A rear arm of our folding quadcopter turns through 174 degrees on this pivot, which turns with it. Three motor leads of 0.8 mm run through it.

Heights count outward from the body's hinge face. The housing gives two bearings: 6.8 mm bore from -0.4 to 0.9, and 4.0 mm from -5.0 to -5.9. A DIN 6799 clip, size 3.2, keeps the pivot in from behind. Between the bearings an 11 N spring pushes a follower outward (6.4 mm outside, 4.2 mm bore), which can't turn. Its ridge, 0.6 mm high with 35 degree flanks, must press the arm home at both ends.

The housing's stop rib spans 145 degrees, from 3.7 to 5.05 mm radius, up to 2.7 mm. The ridge lies on the line through its middle. Two 1.4 mm screws, 6.1 mm from the axis and square to that line, hold the housing through 1.6 mm holes; their heads are 2.6 mm across and reach up to 1.4 mm.

The arm's knuckle is 12.5 mm across and wants 1.5 mm of wall round the pivot. Two M1.6 screws, from above and below, hold it 5.0 mm out. Full thrust puts 78 N mm on the stop. We need two million a year.

Small threads, a wire bore and close running fits in one little part call for metal. At two million a year it is die-cast in aluminium A380 with its head, lug and cam, and only the journals, the clip's groove, the bore and the threads are machined.

The journals are turned to 6.75 and 3.95 mm, for 0.05 mm of play. A 2.1 mm bore passes the leads, which bundle to 1.7 mm, and flares where they turn into the arm. At the stem's end they turn into the body and twist with each fold, and a sharp edge would chafe them, so the bore is rounded there by 0.3 mm. At the clip's groove 0.55 mm of wall is left.

The head is 9.2 mm across with flats 8.4 mm apart, so the arm can't slip round. It is tapped M1.6 through both flats.

A lug 40 degrees wide meets the rib at both ends of the swing. At about 4.2 mm radius it takes 78 / 4.2 = 19 N. Its outer radius of 4.6 mm leaves 6.1 - 1.3 - 4.6 = 0.2 mm to the heads of the housing's screws. The housing can shift 0.1 mm on those, so a lug of 4.75 mm, with only 0.05 mm left, could rub there at both ends of the swing.

The groove for the ridge lies square to the lug. At each stop that leaves it 3 degrees short of the ridge, so the ridge stays on the flank and presses the arm home.

The model, in CadQuery:

```python
"""Pivot. The hollow pivot that turns with the rear arm: head with flats, stop lug, cam, and a stem with the clip's groove."""

import math
import cadquery as cq


def tan(degrees):
    return math.tan(math.radians(degrees))


THIN = 0.9
BARREL_L = 5.9
MOTOR_THREAD = 1.6
HEAD_D = 9.2
HEAD_FLATS = 8.4
HEAD_END = 7.0
ARM_SCREW_OUT = 5.0
CAM_LIFT, CAM_FLANK, CAM_ROOT = 0.6, 35, 4.4  # the grooves: depth, angle, and the diameter that they end at
PIVOT_BORES, PIVOT_PLAY, PIVOT_END, WIRE_BORE = (6.8, 4.0), 0.05, -7.3, 2.1  # reamed for journal and stem
PIVOT_GROOVE = 3.2
PIVOT_CLIP_T = 0.6
STOP_LUG = 40
STOP_LUG_R = 4.6  # clears the heads of the housing's screws by 0.2
STOP_Z = 2.9
LEAD_IN = 0.15
WIRE_EDGE = 0.3  # radius of the bore's edge at the stem's end, where the leads turn and twist


def pivot_profile():
    """Radius and z of what is turned, from the stem's end up to the stop lug."""
    (journal, stem), groove = ((d - PIVOT_PLAY) / 2 for d in PIVOT_BORES), -BARREL_L - PIVOT_CLIP_T - 0.03
    return [(stem - LEAD_IN, PIVOT_END), (stem, PIVOT_END + LEAD_IN), (stem, groove), (PIVOT_GROOVE / 2, groove), (PIVOT_GROOVE / 2, -BARREL_L + 0.07), (stem, -BARREL_L + 0.07),
            (stem, 0), (journal, 0), (journal, THIN + 0.15)]


body = PIVOT_BORES[0] / 2 + 0.15
head = [(body, STOP_Z), (HEAD_D / 2 + 0.03, STOP_Z), (HEAD_D / 2 - 0.02, HEAD_END - 0.4), (HEAD_D / 2 - 0.4, HEAD_END), (0, HEAD_END)]
shank = [*pivot_profile(), (body - 0.03, THIN + 0.15)]
pivot = cq.Workplane("XZ").polyline([(0, PIVOT_END), *shank, *head]).close().revolve(360, (0, 0), (0, 1))

# the head's flats
flat = (
    cq.Workplane("YZ")
    .polyline([(HEAD_FLATS / 2 + 0.02, STOP_Z - 0.01), (6, STOP_Z - 0.01), (6, HEAD_END), (HEAD_FLATS / 2 - 0.02, HEAD_END)])
    .close()
    .extrude(6, both=True)
)
pivot = pivot.cut(flat).cut(flat.mirror("XZ"))

# the stop lug
lug_x = -STOP_LUG_R * math.cos(math.radians(STOP_LUG / 2))
lug_y = STOP_LUG_R * math.sin(math.radians(STOP_LUG / 2))
lug = (
    cq.Workplane("XY", origin=(0, 0, THIN + 0.2))
    .moveTo(0, 0)
    .lineTo(lug_x, lug_y)
    .threePointArc((-STOP_LUG_R, 0), (lug_x, -lug_y))
    .close()
    .extrude(STOP_Z - THIN - 0.2)
)
pivot = pivot.union(lug)

# the groove across the cam's face
foot = 0.25 + (CAM_LIFT + 0.2) / tan(CAM_FLANK)
cam_groove = (
    cq.Workplane("XZ")
    .polyline([(-foot, -0.2), (-0.25, CAM_LIFT), (0.25, CAM_LIFT), (foot, -0.2)])
    .close()
    .extrude(4, both=True)
    .cut(cq.Workplane("XY").circle(CAM_ROOT / 2).extrude(1, both=True))
)
pivot = pivot.cut(cam_groove)

# the wires' bore, with its countersink in the head
sink_r = (WIRE_BORE + 0.9) / 2
sink = (
    cq.Workplane("XZ")
    .polyline([(0, HEAD_END + 0.01), (sink_r, HEAD_END + 0.01), (sink_r - 0.61 * tan(42), HEAD_END - 0.6), (0, HEAD_END - 0.6)])
    .close()
    .revolve(360, (0, 0), (0, 1))
)
bore = cq.Workplane("XY", origin=(0, 0, PIVOT_END - 1)).circle(WIRE_BORE / 2).extrude(HEAD_END - PIVOT_END + 1)
pivot = pivot.cut(sink).cut(bore)

# the arm's screw
screw = cq.Workplane("XZ").center(0, ARM_SCREW_OUT).circle(MOTOR_THREAD / 2).extrude(6, both=True)
pivot = pivot.cut(screw)

pivot = pivot.faces("<Z").edges(cq.selectors.RadiusNthSelector(0)).fillet(WIRE_EDGE)

result = pivot
```
